This cross member of a car door lift carries two forward-pointing supports, 40 mm wide, fixed beneath it with their centres 280 mm to each side of its middle. Each bears 980 N at 162 mm in front of the member's centreline. An angle bracket holds the member at the middle, over its top and rear side, by two upright M10 bolts 56 mm to each side and 20 mm from the rear face, which run in welded-in sleeves of 16 mm outside and 10.4 mm bore; users also want to push a bar into either end later and clamp it with an M8 screw from above, through a plain M8 nut welded on the top wall at 281 mm from the middle, and 2,000 are needed a year.

Each support twists the member with 980 N x 0.162 m = 159 N m and bends it as well. A closed square tube resists both, and its open ends take the added bars. I choose 40 x 40 x 3 in S355, 600 mm long, so that each end finishes flush with its support.

Twisting gives only 159,000/(2 x 37² x 3) = 19 MPa. Bending at the bolt holes gives about 70 MPa. What sets the wall is the open end, which the support pulls out of square. That bending stress falls roughly with the square of the thickness, so 3 mm sees about half of what 2 mm would. I estimate 220 to 270 MPa against 355, to be tested.

The sleeves enter through 16.25 mm holes in the top wall; the lower wall has 11 mm holes. The 9 mm clamp-screw holes go through the top wall only.

The tube is sawn, drilled in a jig, and coated after welding.

The model, in CadQuery:

```python
"""Beam."""

import cadquery as cq

TUBE = 40
M8_CLEAR = 9
M10_CLEAR = 11
BOLT_Y = 56
SLEEVE_HOLE = 16.25
BEAM_L = 600
BEAM_SCREW_Y = 281
BEAM_WALL, BEAM_R = 3, 6


def square_tube(length, side, wall, r):
    bore = side - 2 * wall
    inner = cq.Workplane("XY").box(bore, length, bore).edges("|Y").fillet(r - wall)
    return cq.Workplane("XY").box(side, length, side).edges("|Y").fillet(r).cut(inner)


def bolted_tube(length, wall, r):
    """A tube along y, with the holes for a bracket's two bolts and their sleeves."""
    return (
        square_tube(length, TUBE, wall, r)
        .copyWorkplane(cq.Workplane("XY", origin=(0, 0, TUBE / 2)))
        .pushPoints([(0, -BOLT_Y), (0, BOLT_Y)])
        .cboreHole(M10_CLEAR, SLEEVE_HOLE, TUBE / 2)
    )


beam = (
    bolted_tube(BEAM_L, BEAM_WALL, BEAM_R)
    .copyWorkplane(cq.Workplane("XY", origin=(0, 0, TUBE / 2)))
    .pushPoints([(0, -BEAM_SCREW_Y), (0, BEAM_SCREW_Y)])
    .hole(M8_CLEAR, 2 * BEAM_WALL)
)

result = beam
```
